The spine of a benchtop dispenser carries two vertical slides; 150 are needed a year. Heights run from the bench, x from the centre line: it stands on a base at 16 (M5 at x = 0, ±40; 5 mm pins at ±14), between ribs 95 apart (M4 at 50, 125, 245, 370; 4 mm pins at 87, 310), below a lid at 477.5. In front are two 15 mm rails at x = ±25.5, from 16.5 to 395.5, with M3 screws from 22 at 40 pitch; a bridge (M5 at x = ±40, heights 202 and 221; 4 mm pins at 211.5); and a display board (M3 at x = ±33, heights 442.5 and 466.5). Drive arms 10 wide pass through on centre, sweeping 40 to 119 and 285 to 379, where no finger may follow, and the slides load the rails with 37 N·m.

The rails need one flat, straight face, so this is a single plate of 6061-T6, milled, 95 wide and 12 thick. That thickness leaves 3.5 mm of metal on each side of the M5 threads in its bottom edge.

The rail seats are 0.5 deep and 15.4 wide. The left seat is shifted 0.2 mm inward, so its rail can be pushed against the outer flank. The right rail keeps 0.2 mm on each side and is set parallel to the left one.

Each drive arm gets a round-ended slot. It is 14 wide for the first 1.5 mm at the front, then 11 wide. That leaves the arm 0.5 mm per side, and is too narrow for a 12 mm test finger.

The bridge's screws enter from the back in counterbores 4 deep, which leaves 8 mm under their heads. The rail, display and rib threads are all cut directly in the plate. It ends at 472, clear of the lid.

The model, in FreeCAD:

```python
"""Upright, drawn lying on its back: y is the height from the bench, and z runs from the back face at 0 to the front at 12.

So UP here points to the product's front, and BACK points up the plate.
"""

import FreeCAD as App
import Part
from FreeCAD import Vector

UP = Vector(0, 0, 1)
DOWN = Vector(0, 0, -1)
BACK = Vector(0, 1, 0)
SIDES = (-1, 1)
PITCH = {2.5: 0.45, 3: 0.5, 4: 0.7, 5: 0.8, 6: 1.0, 8: 1.25}
CLEARANCE = {2.5: 2.9, 3: 3.4, 4: 4.5, 5: 5.5, 6: 6.6}
COUNTERBORE = {3: 6.2, 4: 8.2, 5: 9.5, 6: 11.0}
DOWEL_D, DOWEL_L, DOWEL_TIGHT, DOWEL_FREE = 4, 12, 3.98, 4.02  # ISO 2338 pins, each pressed into one plate and a slip fit in the other
OPENING_HALF, OPENING_TOP = 47.5, 400
WINDOW_Z = 454.5
FOOT_H, BASE_T = 4, 12
BASE_TOP = FOOT_H + BASE_T
UPRIGHT_T = 12
UPRIGHT_TOP = 472
UPRIGHT_SCREW_X = (-40, 0, 40)
DOWEL_X = 14
BASE_DOWEL_D = 5
BASE_DOWEL_L = 16
BASE_DOWEL_TIGHT = 4.98
RIB_SCREW_Z = (50, 125, 245, 370)
RIB_DOWEL_Z = (87, 310)
RAIL_X = 25.5
RAIL_W = 15
RAIL_SEAT = 0.5
RAIL_PITCH = 40
RAIL_ROOM = 0.4  # the left rail is pushed against its seat's outer flank; the right one is free, and is set parallel to it
RAIL_SEAT_X = (-RAIL_X + RAIL_ROOM / 2, RAIL_X)
RAIL_HOLES = [22 + RAIL_PITCH * k for k in range(10)]
DRIVE_RISE = (0, 245)
SLOT_W, SLOT_Z = 14, (33, 140.5)
SLOT_THROAT, SLOT_MOUTH = 11, 1.5  # behind its mouth the slot is too narrow for a finger
BRIDGE_SCREW_X = 40
BRIDGE_SCREW_Z = (202, 221)
BRIDGE_SCREW_SUNK = 4
DISPLAY_HOLES = [(i * 33, j * 12) for i in SIDES for j in SIDES]


def rect(x0, x1, y0, y1, low, high, radius=0):
    """A block from low to high, with its upright edges rounded to radius."""
    block = Part.makeBox(x1 - x0, y1 - y0, high - low, Vector(x0, y0, low))
    if radius:
        upright = [e for e in block.Edges if e.BoundBox.ZLength > (high - low) / 2]
        block = block.makeFillet(radius, upright)
    return block


def slot(y0, y1, width, low, high):
    """A round-ended block along y on the centreline; y0 and y1 are the centres of its ends."""
    r = width / 2
    outline = Part.Wire([
        Part.LineSegment(Vector(r, y0, low), Vector(r, y1, low)).toShape(),
        Part.Arc(Vector(r, y1, low), Vector(0, y1 + r, low), Vector(-r, y1, low)).toShape(),
        Part.LineSegment(Vector(-r, y1, low), Vector(-r, y0, low)).toShape(),
        Part.Arc(Vector(-r, y0, low), Vector(0, y0 - r, low), Vector(r, y0, low)).toShape(),
    ])
    return Part.Face(outline).extrude(Vector(0, 0, high - low))


def on(points, z):
    return [(x, y, z) for x, y in points]


def drill(points, way, *steps, sink=0):
    """Holes from points along way; steps are (diameter, depth); sink is the mouth of a 90 degree countersink."""
    tools = []
    for p in points:
        for d, depth in steps:
            tools.append(Part.makeCylinder(d / 2, depth, Vector(*p), way))
        if sink:
            tools.append(Part.makeCone(sink / 2, 0, sink / 2, Vector(*p), way))
    return tools


def tap(points, way, d, through=0, engaged=0):
    """Tapped holes: through that thickness, or blind for a screw that goes in so far."""
    if through:
        return drill(points, way, (d, through))
    return drill(points, way, (d, engaged + 1.6 * PITCH[d]), (d - PITCH[d], engaged + 3.4 * PITCH[d]))


def clear(points, way, d, through, counterbore=0):
    return drill(points, way, (CLEARANCE[d], through), *([(COUNTERBORE[d], counterbore)] if counterbore else []))


def dowel_seat(points, way, through=0):
    """Reamed holes that a dowel is pressed into, blind or through that thickness."""
    return drill(points, way, (DOWEL_TIGHT, through or DOWEL_L / 2 + 1), sink=DOWEL_D + 0.6)


def dowel_hole(points, way, through):
    """Reamed holes that slip over a dowel."""
    return drill(points, way, (DOWEL_FREE, through), sink=DOWEL_D + 0.6)


BRIDGE_SCREWS = [(s * BRIDGE_SCREW_X, z) for s in SIDES for z in BRIDGE_SCREW_Z]
BRIDGE_DOWELS = [(s * BRIDGE_SCREW_X, sum(BRIDGE_SCREW_Z) / 2) for s in SIDES]

part = rect(-OPENING_HALF, OPENING_HALF, BASE_TOP, UPRIGHT_TOP, 0, UPRIGHT_T)
cuts = []
for s, x in zip(SIDES, RAIL_SEAT_X):
    cuts.append(rect(x - (RAIL_W + RAIL_ROOM) / 2, x + (RAIL_W + RAIL_ROOM) / 2, 0, OPENING_TOP + 7, UPRIGHT_T - RAIL_SEAT, UPRIGHT_T, 5.5))
    cuts += tap([(s * RAIL_X, z, 0) for z in RAIL_HOLES], UP, 3, through=UPRIGHT_T)
    cuts += tap([(s * OPENING_HALF, z, UPRIGHT_T / 2) for z in RIB_SCREW_Z], Vector(-s, 0, 0), 4, engaged=8)
    cuts += dowel_seat([(s * OPENING_HALF, z, UPRIGHT_T / 2) for z in RIB_DOWEL_Z], Vector(-s, 0, 0))
for rise in DRIVE_RISE:
    ends = SLOT_Z[0] + rise + SLOT_W / 2, SLOT_Z[1] + rise - SLOT_W / 2
    cuts.append(slot(*ends, SLOT_W, UPRIGHT_T - SLOT_MOUTH, UPRIGHT_T))
    cuts.append(slot(*ends, SLOT_THROAT, 0, UPRIGHT_T))
cuts += clear(on(BRIDGE_SCREWS, 0), UP, 5, UPRIGHT_T, BRIDGE_SCREW_SUNK)
cuts += dowel_hole(on(BRIDGE_DOWELS, UPRIGHT_T), DOWN, UPRIGHT_T)
cuts += tap([(x, WINDOW_Z + z, 0) for x, z in DISPLAY_HOLES], UP, 3, through=UPRIGHT_T)
cuts += tap([(x, BASE_TOP, UPRIGHT_T / 2) for x in UPRIGHT_SCREW_X], BACK, 5, engaged=9.5)
cuts += drill([(s * DOWEL_X, BASE_TOP, UPRIGHT_T / 2) for s in SIDES], BACK, (BASE_DOWEL_TIGHT, BASE_DOWEL_L / 2 + 2), sink=BASE_DOWEL_D + 0.8)

for tool in cuts:
    part = part.cut(tool)

result = part.removeSplitter()
Part.show(result)
```
